Front cover of a small camera drone, below the canopy. It hides wiring and lets the camera look out, and comes off for service. Coordinates in mm: origin on the ground midway between the rotors, nose toward −y, z up.

- Closes against the fuselage's front edge, (y, z): (−41.5, 55.3), (−41, 48), (−38.8, 40), (−33.7, 31.5), (−28, 24.5); half width about 15.6 to 16.
- Canopy above: its edge lies at z 55.3 and reaches y −46.2; its inner face is at y −44.4 where x is ±6. The two surfaces must stay flush.
- Belly below: flat underside at z 24, with 1.36 mm holes 5.5 deep at (±12, −26.6).
- Camera barrel: 7 across, front centre at (0, −41.6, 40.4), aimed 12° down.
- Wires behind reach forward to y −40.
- Handling load only, about 20 N. Yearly need: 50,000.

Only the belly offers screw holes, so the bottom is screwed and the top has to be held by shape. Two ribs at x ±6 reach 2 mm up behind the canopy's edge. They start 0.3 mm behind its inner face and lean away from it, so they find their way in and then stop the cover's top from springing forward. At the bottom a 1 mm chin plate lies under the belly, with two 1.9 mm holes for screws from below. Two screws out, and the cover drops away.

It is an ABS moulding with a 1.1 mm wall, drawn downward from the seam. The camera's opening faces forward, across that draw, so it needs a slide. I make it 9.4 mm across: the 7 mm barrel sits behind it, tilted and 0.4 mm above the hole's centre, and still has clear space all round.

The ribs run along the draw for 15 mm or so, and with parallel sides they would drag in the core. So they taper from 1 mm thick at the foot to 0.7 mm at the tip, about 0.5° a side.

CAD program (FreeCAD, mm):

```python
"""Nose cover."""

import math

import FreeCAD as App
import Part
from FreeCAD import Vector

WALL = 1.0
LARGE_CLEAR = 0.95
BELLY_Z = 24
SEAM_Z = 55.3
DECK_Z = 70.8
TAIL_Y = 27.3
TAIL_Z = 26
TAIL_SLOPE = 0.49
CANOPY = [(-41.5, SEAM_Z, -46.2, SEAM_Z, 15.6), (-39.7, 59.4, -43.9, 61.2, 15.7), (-36, 62.5, -39, 65.9, 15.8), (-29, 65.5, -30.8, 69.9, 16), (-17, 68.7, -17.9, 73.5, 16.2),
          (0, 70.7, -0.3, 75.6, 16.5), (18, 71.2, 18, 76.2, 16.5), (32, 71.1, 32, 75.6, 16.1), (42, 70.9, 42, 74.5, 15.2), (48, DECK_Z, 47.9, 73.5, 14.2), (54, DECK_Z, 54, 72.3, 13.1)]
NOSE = [CANOPY[0], (-41, 48, -45.6, 47.6, 15.7), (-38.8, 40, -43.3, 38.8, 15.8), (-33.7, 31.5, -38, 29.8, 15.9), (-28, 24.5, -32.4, 22.8, 16), (-24.2, 20.5, -28.7, 18.8, 16.1)]
STRIPE_HALF, STRIPE_H, HOOD_WALL, RIM_BAND, RIM_LEDGE = 6.8, 0.6, 1.1, 0.24, 1
CHIN_SCREWS, CHIN_CORNER, CHIN_MIDDLE = [(12, -26.6), (-12, -26.6)], (14.4, -22), -25.7
EYE_Y = -43.6
EYE_Z = 40
EYE_R = 4.7


def tan(degrees):
    return math.tan(math.radians(degrees))


def fin(xs, ys, tip, root, draft):
    """A rib or block along z: xs by ys at its tip, widening to its root."""
    (x0, x1), (y0, y1) = xs, ys
    wires = []
    for z, g in [(tip, 0), (root, abs(root - tip) * tan(draft))]:
        corners = [(x0 - g, y0 - g), (x1 + g, y0 - g), (x1 + g, y1 + g), (x0 - g, y1 + g), (x0 - g, y0 - g)]
        wires.append(Part.makePolygon([Vector(x, y, z) for x, y in corners]))
    return Part.makeLoft(wires, True, True)


def across(points, x0, x1):
    """A side profile of (y, z) corners, drawn through from x0 to x1."""
    outline = Part.makePolygon([Vector(x0, y, z) for y, z in points + points[:1]])
    return Part.Face(outline).extrude(Vector(x1 - x0, 0, 0))


def above(shape, z):
    """The part of a shape that lies above a height."""
    return shape.common(Part.makeBox(240, 240, 120, Vector(-120, -120, z)))


def even(rows, count, by):
    """Rows at even steps (measured in the columns by), on curves that pass through the given ones and never overshoot."""
    steps = [math.dist(a[by], b[by]) for a, b in zip(rows, rows[1:])]
    rates = [[(v - u) / h for u, v in zip(a, b)] for a, b, h in zip(rows, rows[1:], steps)]
    slopes = [rates[0], *([2 * p * q / (p + q) if p * q > 0 else 0 for p, q in zip(a, b)] for a, b in zip(rates, rates[1:])), rates[-1]]
    out = []
    for i in range(count):
        s, k = i * sum(steps) / (count - 1), 0
        while k < len(steps) - 1 and s > steps[k]:
            s, k = s - steps[k], k + 1
        t, h = s / steps[k], steps[k]
        out.append([(1 + 2 * t) * (1 - t) ** 2 * a + t * (1 - t) ** 2 * h * p + t * t * (3 - 2 * t) * b + t * t * (t - 1) * h * q for a, b, p, q in zip(rows[k], rows[k + 1], slopes[k], slopes[k + 1])])
    return out


def tail_y(z):
    return TAIL_Y + TAIL_SLOPE * (z - TAIL_Z)


def side_prism(reach=20):
    """The fuselage from the side, out to the rims that canopy, nose cover and tail door lie on."""
    top, nose = ([Vector(-reach, row[0], row[1]) for row in rows] for rows in (CANOPY, NOSE))
    top[-2:] = [Vector(-reach, tail_y(DECK_Z) - WALL, DECK_Z)]
    low = Vector(-reach, tail_y(nose[-1].z) - WALL, nose[-1].z)
    top_curve, nose_curve = Part.BSplineCurve(), Part.BSplineCurve()
    top_curve.interpolate(top)
    nose_curve.interpolate(nose[::-1])
    back = Part.makePolygon([top[-1], low, nose[-1]])
    outline = Part.Wire([top_curve.toShape()] + back.Edges + [nose_curve.toShape()])
    return Part.Face(outline).extrude(Vector(2 * reach, 0, 0))


def hood_section(row, wall, shift=0):
    """An arch over the fuselage, with a band along each rim and a raised stripe along its crown; with a wall, its plain inside."""
    y, z, crown_y, crown_z, half = row
    out = Vector(0, crown_y - y, crown_z - z)
    h = out.Length
    out.normalize()
    base = Vector(0, y, z) + Vector(1, 0, 0).cross(out) * shift

    def at(x, up):
        return base + Vector(x, 0, 0) + out * up

    def lines(points):
        return [Part.LineSegment(at(*a), at(*b)).toShape() for a, b in zip(points, points[1:])]

    def arc(a, b, c):
        return Part.Arc(at(*a), at(*b), at(*c)).toShape()

    def mirrored(points):
        return [(-x, up) for x, up in reversed(points)]

    shoulder, band = h - 0.25 - STRIPE_H, RIM_BAND * h
    if wall:
        side = [(half + 0.2 - wall, -1.8), (half - RIM_LEDGE - 0.55, band - wall * 0.9)]
    else:
        side = [(half + 0.2, -1.5), (half - 0.1, band - 0.25), (half - RIM_LEDGE, band)]
    (x0, up0), up1 = side[-1], shoulder - wall
    cheek = [side[-1], (x0 * 0.62 + STRIPE_HALF * 0.38, up0 * 0.42 + up1 * 0.58), (STRIPE_HALF, up1)]
    step = [cheek[2]] if wall else [cheek[2], (STRIPE_HALF - 0.5, h - 0.25)]
    edges = lines(side) + [arc(*cheek)] + lines(step)
    edges += [arc(step[-1], (0, h - wall * 1.15), mirrored(step)[0])]
    edges += lines(mirrored(step)) + [arc(*mirrored(cheek))] + lines(mirrored(side))
    edges += lines([mirrored(side)[-1], side[0]])
    return Part.Wire(edges)


def hood(wall=0):
    rows = even(NOSE, 8, slice(2, 4))
    sections = [hood_section(row, wall) for row in rows]
    if wall:
        sections[0] = hood_section(rows[0], wall, -0.3)
    return Part.makeLoft(sections, True, False, False, 8)


def chin_plate():
    x, y = CHIN_CORNER
    z = BELLY_Z - WALL
    arc = Part.Arc(Vector(-x, y, z), Vector(0, CHIN_MIDDLE, z), Vector(x, y, z)).toShape()
    corners = [(x, y), (15.6, y - 1.6), (15.6, y - 5.7), (10, y - 8), (-10, y - 8), (-15.6, y - 5.7), (-15.6, y - 1.6), (-x, y)]
    rim = Part.makePolygon([Vector(u, v, z) for u, v in corners])
    return Part.Face(Part.Wire([arc] + rim.Edges)).extrude(Vector(0, 0, WALL))


def nose_tongues():
    """Two ribs that reach up behind the canopy's edge, tapered for the draw: 1 thick at the foot, 0.7 at the tip."""
    y = CANOPY[0][2] + HOOD_WALL + 0.9
    side = [(y + 1.3, SEAM_Z + 2), (y + 0.75, SEAM_Z + 2), (y + 0.1, SEAM_Z), (y - 0.6, SEAM_Z - 0.01), (y + 0.1, 47.5), (y + 1.8, 40), (y + 2, 40)]
    return [across(side, s * 6 - 1, s * 6 + 1).common(fin((s * 6 - 0.34, s * 6 + 0.34), (-50, -40), SEAM_Z + 3, 39, 0.5)) for s in (1, -1)]


def eye(length=14):
    return Part.makeCylinder(EYE_R, length, Vector(0, EYE_Y + 6, EYE_Z), Vector(0, -1, 0))


def nose_skin():
    skin = above(hood(), BELLY_Z - WALL).cut(side_prism())
    skin = skin.fuse(chin_plate()).removeSplitter()
    for x, y in CHIN_SCREWS:
        skin = skin.cut(Part.makeCylinder(LARGE_CLEAR, 2, Vector(x, y, BELLY_Z - 2)))
    return skin


def nose_room():
    return above(hood(HOOD_WALL), BELLY_Z)


nose = nose_skin().cut(nose_room())
nose = nose.multiFuse(nose_tongues()).removeSplitter()
nose = nose.cut(eye())

result = nose
Part.show(result)
```
